A toy-sized gearbox needs its last intermediate gear, 20,000 a year. It turns at about 480 rpm on a fixed 2 mm steel pin. Heights run along the pin from the outside of the case's floor: the gear below ends at 12.4 mm and the case's thrust face lies at 17.3 mm. On a parallel axis 11.25 mm away are two PA6 gears of module 0.5. One has 16 teeth, shift +0.6, from 11.2 to 14.4 mm, and drives this part 1.75 times slower. The other has 30 teeth, no shift, from 14.5 to 17.2 mm, and must turn 2.14 times slower than this part. The motor's pinion reaches up to 12.0 mm beneath it. At stall, the slower gear takes 12.8 N at the teeth.

The two ratios give 28 and 14 teeth. I mould both as one piece in acetal, since both neighbours are PA6 and acetal slides well on steel.

Either pair has 44 teeth, a nominal centre distance of 11.0 mm. Profile shift fills the other 0.25 mm: −0.1 on the wheel and +0.5 on the pinion, where it also thickens the roots.

The wheel lies from 12.5 to 14.1 mm, 0.5 mm above the motor's pinion and 0.4 mm below the 30-tooth gear. The pinion goes on to 17.2 mm, so there is 0.1 mm of play at each end. Its teeth share 2.7 mm with the slow gear. With a form factor of 0.3 the root stress is 12.8 / (2.7 × 0.5 × 0.3) = 32 MPa, about half of what acetal bears. The bore is 2.1 mm, with a lead-in at the top.

The part in build123d (millimetres):

```python
"""Third gear."""

import math
from build123d import *

PIN_RUN = 0.1
PIN_D = 2
LEAD_IN = 0.3  # at the bore's top
MODULE = 0.5
BACKLASH = 0.1
STAGES = ((9, 36), (16, 28), (14, 30))  # teeth of pinion and wheel in each stage; this part has the 28 and the 14
TOOTH_FORMS = {8: (0.4, 0.8, 1.25), 9: (0.4, 0.9, 1.55), 36: (-0.4, 1.25, 1.25), 16: (0.6, 0.95, 1.5), 28: (-0.1, 1.2, 1.25), 14: (0.5, 0.95, 1.45), 30: (0, 1.15, 1.3)}
THIRD_Z = (12.5, 14.1, 17.2)  # its wheel passes 0.5 above the motor's pinion


def polar(radius, degrees):
    return radius * math.cos(math.radians(degrees)), radius * math.sin(math.radians(degrees))


def tooth_angle(teeth, radius):
    """Half the angle that an involute tooth takes up at a radius, at 20 degrees of pressure angle."""
    pitch_r, pressure, shift = MODULE * teeth / 2, math.radians(20), TOOTH_FORMS[teeth][0]
    local = math.acos(min(pitch_r * math.cos(pressure) / radius, 1))
    thick = MODULE * (math.pi / 2 + 2 * shift * math.tan(pressure)) - BACKLASH / 2
    return thick / 2 / pitch_r + math.tan(pressure) - pressure - math.tan(local) + local


def gear(teeth, gap_on_x=False):
    """An involute outline with a tooth, or else a gap, on +x."""
    pitch_r, (shift, addendum, dedendum) = MODULE * teeth / 2, TOOTH_FORMS[teeth]
    root, tip = pitch_r + MODULE * (shift - dedendum), pitch_r + MODULE * (shift + addendum)
    foot = max(root, pitch_r * math.cos(math.radians(20)))
    radii = (root, foot, (foot + tip) / 2, tip)
    with BuildSketch() as outline:
        with BuildLine():
            for k in range(teeth):
                middle = (k + gap_on_x / 2) * 360 / teeth
                rise, fall = ([polar(r, middle + way * math.degrees(tooth_angle(teeth, r))) for r in radii] for way in (-1, 1))
                for flank in (rise, fall):
                    ThreePointArc(*flank[1:])
                    if foot > root:
                        Line(*flank[:2])
                Line(rise[-1], fall[-1])
                Line(fall[0], polar(root, middle + 360 / teeth - math.degrees(tooth_angle(teeth, root))))
        make_face()
    return outline.sketch


wheel = STAGES[1][1]
pinion = STAGES[2][0]
heights = THIRD_Z
bores = [PIN_D + PIN_RUN] * 2

bottom, step, top = heights
with BuildPart() as both:
    with BuildSketch(Plane.XY.offset(bottom)):
        add(gear(wheel))
    extrude(amount=step - bottom)
    with BuildSketch(Plane.XY.offset(step)):
        add(gear(pinion, gap_on_x=True))
    extrude(amount=top - step)
    with BuildSketch(Plane.XZ):
        Polygon((0, bottom), (bores[0] / 2, bottom), (bores[1] / 2, top - LEAD_IN), (bores[1] / 2 + LEAD_IN, top), (0, top), align=None)
    revolve(axis=Axis.Z, mode=Mode.SUBTRACT)

result = both.part
```
